Please design the rod that joins two levers in a robot's steering. There is one in each robot, 500 a year. The two pins are upright and 165.4 mm apart.

At each pin the rod turns on a brass sleeve, 7.94 mm across and 3.4 mm long, held between a 12 mm flange below and the lever above. It has to push as well as pull, up to 310 N with the servo stalled.

There is one tight spot. At full travel the line between the pins passes 15.2 mm from the servo's axis, about 16 mm along from one pin. Screw heads at the rod's own height reach 10.1 mm from that axis towards it. Elsewhere it is free. The robot is used indoors, and play at the pins shows up directly at the wheels.

Pushing governs, so buckling is the check. A flat 8 x 3 mm strip has a second moment of 18 mm⁴ about its weak axis. Over 165.4 mm, in steel, it buckles at about 1360 N, more than four times the 310 N load.

The 8 mm width comes from the tight spot. It puts the rod's edge 11.2 mm from the servo's axis, about 1 mm clear of the screw heads. A bar as wide as the 14 mm eyes would come to 8.2 mm and hit them. The eyes blend into the shank with 7 mm radii.

The 3.4 mm sleeves call for 3 mm thickness and leave 0.4 mm of end play. The blank is laser-cut from S355. Both eyes are then reamed to 8 mm, for 0.06 mm of play on the sleeves, and masked before powder coating.

The part in CadQuery (millimetres):

```python
"""Cross link."""

import math
import cadquery as cq

BAR = 3
PIVOT_D = 8
CRANK_Y = 87
SERVO_ARM, IDLER_ARM = 22, 32  # the wheels turn about 0.6 degree for each degree of the servo, from lock to lock
CRANK_SKEW = math.degrees(math.asin((SERVO_ARM + IDLER_ARM) / (2 * CRANK_Y)))  # sets the cross link square to both cranks
CROSS_LENGTH = round(2 * CRANK_Y * math.cos(math.radians(CRANK_SKEW)), 1)
LINK_EYE, CROSS_SHANK = 7, 8

pivots = [(-CROSS_LENGTH / 2, 0), (CROSS_LENGTH / 2, 0)]

eyes = cq.Workplane("XY").pushPoints(pivots).circle(LINK_EYE).extrude(BAR)

link = (
    cq.Workplane("XY")
    .rect(CROSS_LENGTH, CROSS_SHANK)
    .extrude(BAR)
    .union(eyes)
    # the four corners where the shank meets the eyes
    .edges("|Z")
    .filter(lambda e: abs(e.Center().y) > CROSS_SHANK / 4)
    .fillet(LINK_EYE)
)

holes = cq.Workplane("XY").pushPoints(pivots).circle(PIVOT_D / 2).extrude(BAR)

result = link.cut(holes)
```
